Between a motor's crank and the arm of a tipping tray, one rod carries up to 370 N, in either direction. Its two 8 mm pins are 64 mm apart and turn in flanged polymer bushes, 10 mm outside and 6 mm long with a 1 mm flange; the crank pin leaves 6.6 mm of room along its length. Taking the crank pin as datum and the line to the other pin as the axis, the motor's 10 mm shaft crosses the rod's plane 29.9 mm along and 2.6 mm to one side when the tray is down. On the opposite side a plate on the tray sweeps by, so nothing may stand more than 18 mm from the line. The robot works in dust from -10 to 55 °C, and 4,000 rods are used a year.

The shaft lies almost on the line between the pins, so a straight link would hit it. I bend the link's outline round it in the plane of the plate, away from the shaft. The knee has a 20 mm centre-line radius and clears the shaft by 2.4 mm. Its outer edge stands 16 mm from the line, inside the 18 allowed.

The offset turns the pull into bending. At the knee the centre line is 10.6 mm off, so 370 N gives 3,920 N mm. On a section 11 wide and 5 thick that is 39 MPa, plus 7 MPa direct, about 46 MPa before the curve's own effect. S355 has ample margin for repeated strokes.

The 5 mm plate and the bush flange make 6 mm, which leaves 0.6 mm of end play. The profile is laser cut. Both 10 mm bush seats are drilled and reamed in one jig, which sets their spacing. The eyes leave 2.5 mm of steel round each bush.

The part in build123d (millimetres):

```python
"""Link. Its knee passes the gearmotor's shaft while the tray is down."""

from build123d import *

LINK_L = 64
PIN_D = 8
BUSH_WALL = 1
BUSH_SEAT = PIN_D + 2 * BUSH_WALL
LINK_T, LINK_W, LINK_EYE_R, LINK_NECK_R, LINK_KNEE, LINK_KNEE_R = 5, 11, 7.5, 5, 12, 20

eyes = [(0, 0), (LINK_L, 0)]
with BuildLine() as middle:
    FilletPolyline(eyes[0], (LINK_L / 2, -LINK_KNEE), eyes[1], radius=LINK_KNEE_R)
with BuildPart() as link:
    with BuildSketch() as outline:
        SlotArc(middle.wire(), LINK_W)
        with Locations(*eyes):
            Circle(LINK_EYE_R)
        fillet([v for v in outline.vertices() if 0 < min(v.X, LINK_L - v.X) < LINK_EYE_R], LINK_NECK_R)
    extrude(amount=LINK_T)
    with Locations(*eyes):
        Hole(BUSH_SEAT / 2)

result = link.part
```
